Two of these plates, one above the other with four silicone balls between them, keep motor vibration from a drone's autopilot; the lower one is taped to the deck and the upper one carries the autopilot, under 30 g, on foam tape. From the deck's centre, the autopilot's 40 mm square case sits 15 mm to the rear, and leads from its front drop through both plates into a deck opening 30 × 14 mm with round ends, centred 19 mm to the front. The balls are 11.5 mm across and 9 mm high, and button into 6.5 mm holes in 1.6 mm plate; 400 plates are needed a year.

One shape serves both levels, so there is one drawing and one stock item. Bare FR4 laminate at 1.6 mm suits the balls' grooves and is stiff for so light a load. A board maker drills and routes it without tooling.

The body is 44 × 74 mm, which takes the case and the lead opening. The balls stand wide apart, at 27 mm to each side and 40 mm fore and aft, so the autopilot rocks less on them. There the balls' buttons also clear the case's corners by at least 4 mm.

Each hole sits in a rounded ear 14 mm wide, which leaves 3.75 mm of laminate round it. Ears weigh less than a full rectangle out to the same points. The opening for the leads repeats the deck's, 30 × 14 mm, so they drop straight through.

The model, in CadQuery:

```python
"""Platform plate."""

import math

import cadquery as cq

LAMINATE_T = 1.6  # thickness of the plate
ROOF_SLOTS = [(31, 15, 30, 9, 90), (-31, 15, 30, 9, 90), (0, 46, 26, 8, 0), (0, -19, 30, 14, 0), (0, -62, 26, 8, 0)]
PLATFORM_W = 44
PLATFORM_L = 74
BLUE_X = 27
BLUE_Y = 40
BLUE_NECK = 6.5
BLUE_DAMPERS = [(x, y) for y in (-BLUE_Y, BLUE_Y) for x in (-BLUE_X, BLUE_X)]
WINDOW_Y, WINDOW = ROOF_SLOTS[3][1], ROOF_SLOTS[3][2:4]  # for the leads of the front ports

plate = cq.Workplane("XY").rect(PLATFORM_W, PLATFORM_L).extrude(LAMINATE_T)
for x, y in BLUE_DAMPERS:
    dx, dy = 0.2 * x, 0.15 * y
    arm = (
        cq.Workplane("XY")
        .pushPoints([(x - dx, y - dy)])
        .slot2D(2 * math.hypot(dx, dy) + 14, 14, math.degrees(math.atan2(dy, dx)))
        .extrude(LAMINATE_T)
    )
    plate = plate.union(arm)

plate = (
    plate.edges("|Z")
    .filter(
        lambda e: abs(abs(e.Center().x) - PLATFORM_W / 2) < 0.01
        or abs(abs(e.Center().y) - PLATFORM_L / 2) < 0.01
    )
    .fillet(4)
)

window = cq.Workplane("XY").pushPoints([(0, WINDOW_Y)]).slot2D(*WINDOW).extrude(LAMINATE_T)
necks = cq.Workplane("XY").pushPoints(BLUE_DAMPERS).circle(BLUE_NECK / 2).extrude(LAMINATE_T)

result = plate.cut(window).cut(necks)
```
